Clear all round, this cover goes over a robot's cube-shaped head and takes a 50 N hand on its roof, 30 mm off centre. From its rim plane and axis: it stands on a bowl's rim of 86.4 mm outside radius, over lugs that rise 8 mm inside at 84.7 mm radius, with M3 screws 4 mm up at 90°, 210° and 330°, and 4 mm square pegs centred on the rim plane 12° past each; the cube's edges reach 81 mm radius up to 110 mm, its top is at 125.5 mm, and a hub 22.5 mm high hangs from the roof above it. Ears of 44 mm diameter pass through at 0° and 180°, 61.5 mm up, without touching, an M12 antenna with a 3 mm locating pin 13.5 mm behind it passes the roof, total height is limited to 165 mm, and 50 are made a year.

At 50 a year a clear shell this size is formed from sheet. PETG draws well and is tough under a hand. The finished wall is 1.5 mm, and the sheet has to start thicker: the shell's surface is about 97,000 mm² and its rim circle 23,500 mm², so sheet clamped close round the rim stretches 4.1 times, and 1.5 mm sheet would end at 0.36 mm on average. It takes 6 mm sheet, which ends at 1.45 mm on average, blown into a bubble before the tool rises into it, so that roof and wall share the stretch. The first shell is to be measured at its thinnest place.

The wall leans only 1.1°. With 3° it would lose 5.8 mm by the top of the cube's edges and hit them; as it is, 1.8 mm remains. So little draft won't slide off a solid tool, so the raised tool has to collapse. The roof is 152 mm up, which leaves 2.5 mm between hub and cube, and meets the wall in a 25 mm radius that keeps the sheet from thinning at a sharp corner.

The rim is milled flat, as it passes the hand's load to the bowl. Three 4.4 mm notches in it fit the pegs. These repeat every 120° and the ear holes every 180°, so only one position suits both. The ear holes are 45.5 mm, 0.75 mm clear all round, so no load reaches the ears. How far the roof sags under 50 N is to be tested.

The part in build123d (millimetres):

```python
"""Dome."""

import math
from build123d import *

M3_FREE = 3.4
KEY_HOLE_D = 3.3
DOME_T, DOME_R, DOME_Z0, DOME_Z1, DOME_CORNER = 1.5, 86.4, 191.5, 343.5, 25
DOME_DRAFT = 1.1
BOWL_R = 67.2
LUG_ANGLES = (90, 210, 330)
LUG_SCREW_Z = 4
NOTCH = 4.4
PEG_ANGLE = 12
EAR_Z = 253
EAR_HOLE_D = 45.5
TOP_PIN = (0, 13.5)
THREAD_FREE = 12.3
CUT = Mode.SUBTRACT
UP = (Align.CENTER, Align.CENTER, Align.MIN)


def rounds(d, z0, z1, at=((0, 0),), mode=Mode.ADD):
    """Upright bosses, or holes with mode=CUT."""
    with Locations(*[(x, y, z0) for x, y in at]):
        Cylinder(d / 2, z1 - z0, align=UP, mode=mode)


def block(x0, x1, y0, y1, z0, z1, mode=Mode.ADD):
    with Locations(((x0 + x1) / 2, (y0 + y1) / 2, (z0 + z1) / 2)):
        Box(abs(x1 - x0), abs(y1 - y0), abs(z1 - z0), mode=mode)


def half_section(points, corners=()):
    """The (r, z) outline of a round piece; corners: (index, radius)."""
    with BuildSketch(Plane.XZ, mode=Mode.PRIVATE) as s:
        with BuildLine():
            Polyline(*points, close=True)
        make_face()
        for k, radius in corners:
            fillet(s.vertices().sort_by_distance((*points[k], 0))[0], radius)
    return s.sketch


def radial(angle, z):
    """A frame whose Z points outward from the axis, at that angle and height."""
    return Rot(0, 0, angle) * Pos(0, 0, z) * Plane.YZ.location


PEG_ANGLES = [a + PEG_ANGLE for a in LUG_ANGLES]
DOME_HOLES = [(EAR_HOLE_D, (0, 180), EAR_Z - DOME_Z0), (M3_FREE, LUG_ANGLES, LUG_SCREW_Z)]  # in its wall: diameter, angles, height


def notches(z):
    with Locations(*[radial(a, z) for a in PEG_ANGLES]):
        block(-NOTCH / 2, NOTCH / 2, -NOTCH / 2, NOTCH / 2, BOWL_R, 2 * DOME_R, CUT)


def dome_section(inset, below=0):
    """The dome's outside, or with inset the room in it, from its rim up."""
    height, slope = DOME_Z1 - DOME_Z0 - inset, math.tan(math.radians(DOME_DRAFT))
    r = DOME_R - inset
    return half_section([(0, -below), (r + below * slope, -below), (r - height * slope, height), (0, height)], [(2, DOME_CORNER - inset)])


with BuildPart() as p:
    revolve(dome_section(0), Axis.Z)
    revolve(dome_section(DOME_T, 1), Axis.Z, mode=CUT)
    rounds(THREAD_FREE, 0, DOME_Z1, mode=CUT)
    rounds(KEY_HOLE_D, 0, DOME_Z1, [TOP_PIN], CUT)
    for d, angles, z in DOME_HOLES:
        with Locations(*[radial(a, z) for a in angles]):
            rounds(d, DOME_R / 2, 2 * DOME_R, mode=CUT)
    notches(0)

result = p.part
```
